We need the lower half of a round vacuum housing, 60 a year. Datum: the seam plane, z = 0, up positive.

- At z = 0 it meets an upper half, 624 inside, whose lip turns out to 645 across.
- Below, it joins a steel ring flange, 510 outside. A ledge on the flange, 516 across, lies on the shell's inside face. That contact is a 30° cone rising outward, through radius 255 at z = -120.5.
- Three support feet stand on the same cone between radius 284 and 301.

Outside is air at 1 bar, inside is vacuum. The seam is pressed together with 31 kN, and 21 kN passes into the flange. Both joints are made by hand and must be leak-tight. Solvent used for washing must run down to the flange. Room temperature, indoors.

A round, leak-tight pan at 60 a year suits spinning, from 3 mm S235 sheet, which welds to the steel flange. It is spun with a closed floor, which is then bored to 510.4. That leaves 0.2 all round the flange.

Hoop stress is only 0.1 × 315 / 3 = 10.5 MPa. The lip decides more: 31 kN round the rim is 15.4 N/mm, and with a 9 mm lever it gives 15.4 × 9 × 6 / 3² = 92 MPa. Yield is 235, but the load's true position on the lip is uncertain, so the first sample should be proved.

The lip stands 7.5 out from the 630 body, which puts the seam outside where a torch reaches it. The 2.5 rounding drawn on its lower edge stands for the weld bead. The 30° cone runs straight from the flange to radius 301, so all three feet stand clear of the bend and solvent drains inward. A 25 mm outside radius joins cone and body.

The part in build123d (millimetres):

```python
"""Lower shell."""

from math import cos, radians, tan
from build123d import *

BORE_R, FLANGE_R, BOLT_R = 200, 255, 240
WELD_GAP = 0.2
WALL = 3
BODY_R = 315
SEAM_R = 322.5
SEAM_Z = 159
CONE = 30
FOOT_Z = 35
KNUCKLE = 25
BEAD = 2.5
SLOPE, SECANT = tan(radians(CONE)), 1 / cos(radians(CONE))


def rounded(corners):
    """An open line through (x, y) corners; a third number rounds that corner."""
    line = Wire.make_polygon([c[:2] for c in corners], close=False)
    for x, y, radius in (c for c in corners if len(c) == 3):
        line = line.fillet_2d(radius, [line.vertices().sort_by_distance((x, y, 0))[0]])
    return line


def sheet_section(corners, thickness, side):
    """The section of a sheet that lies on one side of a line."""
    return Face(rounded(corners).offset_2d(thickness, side=side))


def spun(inside, thickness):
    """A round sheet piece, from the (r, z) corners of its inside face."""
    rising = inside[-1][1] > inside[0][1]
    with BuildPart() as piece:
        with BuildSketch(Plane.XZ):
            add(sheet_section(inside, thickness, Side.RIGHT if rising else Side.LEFT))
        revolve(axis=Axis.Z)
    return piece.part


def lower_shell_line():
    body = BODY_R - WALL
    floor = FOOT_Z - SEAM_Z + WALL * SECANT - (FLANGE_R - BOLT_R) * SLOPE
    return [(BORE_R, floor), (BOLT_R, floor, 4 * WALL), (body, floor + (body - BOLT_R) * SLOPE, KNUCKLE - WALL),
            (body, 0, 2 * WALL), (SEAM_R, 0)]


def lip_edges(shell):
    return shell.edges().filter_by(GeomType.CIRCLE).group_by(SortBy.RADIUS)[-1].sort_by(Axis.Z)


with BuildPart() as shell:
    add(spun(lower_shell_line(), WALL))
    Hole(FLANGE_R + WELD_GAP)
    fillet(lip_edges(shell)[0], BEAD)

result = shell.part
```
